This body swings ±115° in the fork of a robot's forearm and houses the motor that turns the tool. The datum is the point where the crosswise wrist axis meets the tool axis. The fork is 66 mm wide, with its throat 72 mm behind. On one side, at 30 mm, a reducer's 38 mm hub drives the body with up to 44 N m; it has six M4 threads on a 23 circle and two 4 mm pins on a 27 circle. The reducer's case, 63 mm across, stands still round the hub with its face at 32 mm. On the other side a 25 × 37 × 7 bearing sits with its outer face at 31 mm. The motor, 40 mm square and 96 long, has its face 60 mm forward; an 8 mm lead outlet stands 3 mm proud, towards the bearing. A cup with a 66 mm bore carries the motor. It rests on the body 30 mm forward, held by four M4 on a 75 circle, in pairs 24° apart above and below, and needs a 1.2 mm gap for a seal at its floor. To zero the wrist, it is set straight and a stepped key is laid in two slots 5 mm wide, right above the wrist axis on the hub's side: one across the top of the fork, its floor 41.5 mm up, and one in the body's upper edge. Spatter and spray reach it. 400 a year.

The body is mostly a box round a motor, so I cast it in sand over a core, in A356-T6 to spare the joints behind it, and mill three sides. It is 62 mm wide, 2 mm clear of the fork on each side, with a pad 0.5 mm high round the hub. The reducer's case stands 1 mm out of the fork, so there the body's side clears it by 1 mm, and the pad by 0.5 mm. The room inside is 44 mm square, and a groove along one wall lets the lead outlet slide in with the motor.

In front, a milled nose of 66 mm centres the cup against a shoulder at 30 mm, and ends at 58.8 mm to leave the seal its gap.

The hub's screws go in from the motor's room, through a 4 mm wall. At 4 kN each and friction 0.12 they hold only 33 N m of the 44, so the two pins take the rest. Their slots are long in the radial direction: the 38 mm seat centres the hub, and the pins only carry torque. The bearing's seat is 0.5 mm deeper than the bearing, so it can float endways.

The model, in CadQuery:

```python
"""Wrist body. J5 is the wrist axis and J6 the tool axis; the J6 motor's adapter is the cup."""

import math
import cadquery as cq

DRAFT = 1.5
LEAD = 0.5  # lead-in chamfer of seats and spigots
PLAY = 0.04
FLOAT = 0.5  # end play of a bearing that doesn't locate its shaft
ZERO_SLOT = (5, 12)
PIN = (4, 10)  # ISO 2338 dowels in the hub: diameter, length


def polar(r, angle):
    return r * math.cos(math.radians(angle)), r * math.sin(math.radians(angle))


def turned(profile):
    """Revolves a profile of (radius, y) about the wrist axis."""
    return cq.Workplane("XY").polyline(profile).close().revolve(360, (0, 0, 0), (0, 1, 0))


SERVO_40_SHAFT_LENGTH = 25
SW17_HUB = 38
SW17_HUB_PCD = 23
SW17_SHAFT_END = 18
SW17_PINS = [(13.5, 0), (-13.5, 0)]
BEARING_6805 = (25, 37, 7)
WRIST_HALF, WRIST_ROOM = 31, 22
WRIST_SIDE = [(-45, 33), (-45, -33), (50, -43), (50, 43)]
WRIST_FACE, WRIST_NOSE = 30, 66  # the shoulder and the nose that carry the J6 motor's adapter
LEAD_GROOVE = (11, 26.5)  # width, and -y of its floor: the J6 motor's leads lie in it as the motor slides in
J5_FACE = 30
J5_HUB_GRIP = 4
J6_FACE = 103
WRIST_GASKET_GAP = 1.2
WRIST_NOSE_END = J6_FACE - SW17_SHAFT_END - SERVO_40_SHAFT_LENGTH - WRIST_GASKET_GAP
J6_ADAPTER_SPOTS = [polar(75 / 2, angle) for angle in (78, 102, 258, 282)]

# Drafted to each side of the parting plane y = 0
side = (
    cq.Sketch()
    .polygon(WRIST_SIDE + WRIST_SIDE[:1])
    .vertices("<X")
    .fillet(24)
    .reset()
    .vertices(">X")
    .fillet(12)
    .reset()
)
body = (
    cq.Workplane("XZ")
    .placeSketch(side)
    .extrude(WRIST_HALF, taper=DRAFT)
    .faces("<Y")
    .edges()
    .fillet(10)
    .mirror("XZ", union=True)
)
body = body.cut(cq.Workplane("YZ", origin=(WRIST_FACE, 0, 0)).rect(100, 100).extrude(40))

# nose, flush with the cheeks
nose = (
    cq.Workplane("YZ", origin=(WRIST_FACE, 0, 0))
    .circle((WRIST_NOSE - PLAY) / 2)
    .extrude(WRIST_NOSE_END - WRIST_FACE)
    .intersect(cq.Workplane("XY").box(200, 2 * WRIST_HALF, 200))
)
body = body.union(nose)

# pad round the J5 hub
pad_top = J5_FACE + 1.5
body = body.union(turned([(0, 30), (23, 30), (23 - 1.5 / 3.5, pad_top), (0, pad_top)]))

# room for the J6 motor and its leads
room = (
    cq.Workplane("YZ", origin=(-38, 0, 0))
    .rect(2 * WRIST_ROOM, 2 * WRIST_ROOM)
    .extrude(38 + WRIST_NOSE_END)
    .edges("|X")
    .fillet(5)
)
groove = (
    cq.Workplane("YZ")
    .center(2 - WRIST_ROOM, 0)
    .rect(2 * (LEAD_GROOVE[1] - WRIST_ROOM) + 4, LEAD_GROOVE[0])
    .extrude(WRIST_NOSE_END)
    .edges("|X")
    .fillet(2)
)
body = body.cut(room).cut(groove)

# J6 adapter screws: M4, tapped 10 deep
r, core = 4 / 2, 3.3 / 2
tapped = (
    cq.Workplane("XZ")
    .polyline([
        (0, 0.5), (r, 0.5), (r, -10), (core, -10), (core, -12),
        (0, -12 - core / math.tan(math.radians(70))),
    ])
    .close()
    .revolve(360, (0, 0, 0), (0, 1, 0))
    .val()
)
body = body.cut(
    cq.Workplane("YZ", origin=(WRIST_FACE, 0, 0))
    .pushPoints(J6_ADAPTER_SPOTS)
    .eachpoint(lambda loc: tapped.moved(loc), True)
)

# hub seat
r = SW17_HUB / 2
body = body.cut(
    turned([(0, J5_FACE), (r, J5_FACE), (r, pad_top - LEAD), (r + LEAD, pad_top), (0, pad_top)])
)

# screw face and J5 hub screws
screw_face = J5_FACE - J5_HUB_GRIP
body = body.cut(cq.Workplane("XZ", origin=(0, screw_face, 0)).circle(32 / 2).extrude(5))
body = body.cut(
    cq.Workplane("XZ", origin=(0, J5_FACE, 0))
    .pushPoints([polar(SW17_HUB_PCD / 2, 30 + 60 * k) for k in range(6)])
    .circle(4.5 / 2)
    .extrude(J5_HUB_GRIP + 0.5)
)

# the seat centres the hub, the slots take its torque
dowel_slots = (
    cq.Sketch()
    .push(SW17_PINS)
    .rect(PIN[0] + 1.5, PIN[0] + 0.03)
    .reset()
    .vertices()
    .fillet(PIN[0] / 2)
    .reset()
)
body = body.cut(
    cq.Workplane("XZ", origin=(0, J5_FACE, 0))
    .placeSketch(dowel_slots)
    .extrude(J5_HUB_GRIP + 0.5)
)

# zero slot
body = body.cut(
    cq.Workplane("XZ", origin=(0, WRIST_HALF, 40))
    .rect(*ZERO_SLOT)
    .extrude(10)
    .edges("|Y")
    .fillet(2)
)

# wire way and bearing seat
r = BEARING_6805[1] / 2  # H7: the outer ring floats
seat = BEARING_6805[2] + FLOAT - WRIST_HALF
body = body.cut(
    turned([
        (0, 1 - WRIST_ROOM),
        (34 / 2, 1 - WRIST_ROOM),
        (34 / 2, seat),
        (r, seat),
        (r, LEAD - WRIST_HALF),
        (r + LEAD, -WRIST_HALF),
        (0, -WRIST_HALF),
    ])
)

result = body
```
